- Red first layer of a two-colour soft grip on a pliers handle. It must hold fast to the steel and show as a band at the front.
- Distances are from the pivot, along the tool.
- Handle: primed steel with rounded corners, 8 mm wide by 9.3 mm high at 25 mm, 7.5 by 7.5 at 35 mm, 6.1 by 6 at 137 mm, ending at 143.2 mm. It bows sideways, from 7.9 mm off the centre line to 21.2 mm. Across its upper and lower faces run notches 0.7 mm deep, at 76, 84, 105 and 113 mm.
- Blue second layer: moulded over this one from 35 mm to beyond the end, and able to fill openings in it. The band in front of it stays visible.
- Load: a 300 N squeeze centred at 110 mm, plus twisting by the hand.
- Oil, sweat, -10 to 50 °C.
- Two per tool, 40,000 a year.

A bowed handle with notches suits a layer formed in place, so I injection mould TPE over the primed steel. It bonds to the primer and fills the notches, which stop it sliding.

The wall is nominally 0.9 mm and closes over the handle's end. The first 10 mm form the visible band. It starts with a 0.65 mm edge on the neck and swells to 1.35 mm at 35 mm, then drops to 0.9 mm. That step gives the second layer a clean edge to start against.

The slender steel must not shift while the mould fills. Pins hold it from both faces at 65, 95 and 123 mm, in pairs 2.1 mm either side of the handle's centre. They leave twelve holes of 2 mm, which the second layer fills and so locks into. The sides have 1.5° of draft from mid thickness, where the mould parts.

The part in CadQuery (millimetres):

```python
"""Inner grip. The first layer: it covers the whole handle, and stands out of the second as a collar."""

from math import cos, radians, sin, tan
import cadquery as cq

LENGTH = 170
NOSE = 25  # pivot to nose
HEAD_WIDE = 19.2
HEAD_THICK = 11
NECK_THICK = 9.3
NECK_END = 25
FLANK = HEAD_WIDE / 2
DRAFT = 5
EDGE = 1.2
PAST = 28
NECK = [(11, -FLANK), (PAST, -12.4), (PAST, -4.7), (20.6, -2.8)]
HANDLE = [(35, -10.4, 7.5, 7.5, 2.1), (50, -13.9, 7.4, 7.2, 2.3), (65, -17.3, 7.3, 7.1, 2.4), (80, -20.2, 7.2, 7, 2.5),
          (95, -21.2, 7.1, 6.9, 2.6), (109, -20.8, 7, 6.8, 2.6), (123, -20.2, 6.7, 6.5, 2.6), (137, -19.6, 6.1, 6, 2.6)]
TIP = [(0, 1), (0.3, 0.94), (0.58, 0.76), (0.83, 0.46), (1, 0.1)]  # (share of the tip's length, share of its width)
KEYS, KEY_PITCH, KEY_RADIUS, KEY_DEEP = HANDLE[3:6:2], 8, 2, 0.7  # pairs of notches across both faces key the grip
COAT = 0.9  # each layer
LIP = 0.65
GRIP_DRAFT = 1.5
COLLAR = [((NECK_END, -7.9, 8, NECK_THICK, EDGE), LIP), ((27, -8.3, 8, 8.9, 1.4), 0.9), ((29.5, -9.35, 7.8, 8.5, 1.6), 1.05),
          ((32, -9.9, 7.7, 8, 1.8), 1.25), (HANDLE[0], 1.35)]
PIN, PIN_SPREAD = 2, 2.1
PINS = [(x, y + side * PIN_SPREAD) for x, y, *_ in HANDLE[2::2] for side in (1, -1)]


def slope(degrees):
    return tan(radians(degrees))


def section(row, coat, draft):
    """A handle section with a coat on it, drafted both ways from mid thickness."""
    x, y, wide, high, radius = row
    u, v, r = wide / 2 + coat, high / 2 + coat, radius + coat
    top = u - v * slope(draft)
    # the corner arcs start and end this far from the sharp corners
    t = r * slope((90 - draft) / 2)
    du, dv = t * sin(radians(draft)), t * cos(radians(draft))
    return (
        cq.Workplane("YZ", origin=(x, y, 0))
        .moveTo(u, 0)
        .lineTo(top + du, v - dv)
        .tangentArcPoint((-t - du, dv))
        .lineTo(t - top, v)
        .tangentArcPoint((-t - du, -dv))
        .lineTo(-u, 0)
        .lineTo(-top - du, dv - v)
        .tangentArcPoint((t + du, -dv))
        .lineTo(top - t, -v)
        .tangentArcPoint((t + du, dv))
        .close()
        .val()
    )


def tip_sections(layers, draft):
    """The sections that close the handle's end under 0, 1 or 2 layers of plastic."""
    x, y, wide, high, radius = HANDLE[-1]
    coat, long = layers * COAT, LENGTH - NOSE - (2 - layers) * COAT - x
    return [section((x + long * along, y, wide * share, high * share, radius * share), coat * share, draft) for along, share in TIP]


def loft(sections):
    return cq.Workplane(obj=cq.Solid.makeLoft(sections))


def forging():
    """The neck and the handle, which the grip is moulded round."""
    # neck
    neck = (
        cq.Workplane("XY")
        .polyline(NECK)
        .close()
        .extrude(NECK_THICK / 2, taper=DRAFT)
        .cut(cq.Workplane("YZ", origin=(NECK_END, 0, 0)).rect(4 * HEAD_WIDE, 4 * HEAD_WIDE).extrude(PAST))
        .faces(">Z")
        .edges("<Y or >Y")
        .fillet(EDGE)
        .mirror("XY", union=True)
    )
    # handle
    neck_end = neck.faces(">X").val().outerWire()
    part = (
        neck.union(loft([neck_end, section(HANDLE[0], 0, DRAFT)]))
        .union(loft([section(row, 0, DRAFT) for row in HANDLE]))
        .union(loft(tip_sections(0, DRAFT)))
    )
    # notches for the grip
    for x, _, _, high, _ in KEYS:
        part = part.cut(
            cq.Workplane("XZ", origin=(x, 0, 0))
            .rarray(KEY_PITCH, high + 2 * (KEY_RADIUS - KEY_DEEP), 2, 2)
            .circle(KEY_RADIUS)
            .extrude(2 * HEAD_WIDE)
        )
    return part


def grip_skin():
    """The outside of the first layer of plastic, as a solid, with the pins' holes."""
    return (
        loft([section(row, coat, GRIP_DRAFT) for row, coat in COLLAR])
        .union(loft([section(row, COAT, GRIP_DRAFT) for row in HANDLE]))
        .union(loft(tip_sections(1, GRIP_DRAFT)))
        .cut(cq.Workplane("XY").pushPoints(PINS).circle(PIN / 2).extrude(HEAD_THICK, both=True))
    )


result = grip_skin().cut(forging())
```
